A lift cylinder pushes a robot's thigh, but its rod doesn't always lie in the thigh's plane. The fork between them has to let the rod tilt sideways by at least 20° each way, or the rod is bent.

From the thigh pin, z away from the cylinder, pin along y:
- Thigh: 14 mm thick, reaching at most 18 mm from the pin on the cylinder's side. The 6 mm pin grips 20 mm.
- Rod: 5.96 mm across. Its end is screwed into a brass cross-trunnion, 9.96 mm across and 17 mm long, which lies along x at z = -27.

The trunnion must not drift out along its own axis. Push 314 N, pull 201 N, tilting with every stride. 120 a year, indoors and in view.

I make the fork and the trunnion's bearing one block of 6061, milled on all sides and bored across. It's 20 mm wide, 20.5 mm high, and ends 34 mm behind the pin.

The thigh's slot is 14.3 mm wide, between cheeks of 2.85 mm. Under 314 N the pin presses on them with 157 / (2.85 × 6) = 9 MPa. The slot ends at z = -20, clear of the thigh. The trunnion's 10 mm bore leaves 2 mm of metal toward the slot and 2 mm toward the rear face.

The bore is blind and 18.95 mm deep, so the trunnion goes in from one side and a closed wall remains on the other. The rod then enters through a window in the rear face. That is 15.6 mm wide along the pin, which allows 31° of tilt each way. Across it the window measures only 6.3 mm, so the rod itself keeps the trunnion from sliding out, and no extra clip is needed.

CAD program (CadQuery, mm):

```python
"""Swivel fork. Its trunnion goes in from below, the side toward -x."""

import cadquery as cq

TRUNNION_D, TRUNNION_L, TRUNNION_AT, TRUNNION_ROOT, ROD_WINDOW = 10, 17, 27, 20, (6.3, 15.6, 5.5)  # the rod may swivel 31 degrees each way
MIDDLE_PIN_D = 6
FORK_L = 34
FORK_H = 20.5
FORK_W = 20
FORK_SLOT = 14.3


def fork_blank(root):
    slot = (
        cq.Workplane("XY", origin=(0, 0, -root))
        .box(FORK_H, FORK_SLOT, FORK_L + FORK_H, centered=(True, True, False))
    )
    return (
        cq.Workplane("XZ")
        .moveTo(-FORK_H / 2, -FORK_L)
        .lineTo(FORK_H / 2, -FORK_L)
        .lineTo(FORK_H / 2, 0)
        .threePointArc((0, FORK_H / 2), (-FORK_H / 2, 0))
        .close()
        .moveTo(0, 0)
        .circle(MIDDLE_PIN_D / 2)
        .extrude(FORK_W / 2, both=True)
        .cut(slot)
    )


TRUNNION_DEPTH = (FORK_H + TRUNNION_L) / 2 + 0.2

trunnion_hole = (
    cq.Workplane("YZ", origin=(-FORK_H / 2, 0, -TRUNNION_AT))
    .circle(TRUNNION_D / 2)
    .extrude(TRUNNION_DEPTH)
)

rod_window = (
    cq.Workplane("XY", origin=(0, 0, -FORK_L))
    .rect(*ROD_WINDOW[:2])
    .extrude(ROD_WINDOW[2])
    .edges("|Z")
    .fillet(1.6)
)

result = fork_blank(TRUNNION_ROOT).cut(trunnion_hole).cut(rod_window)
```
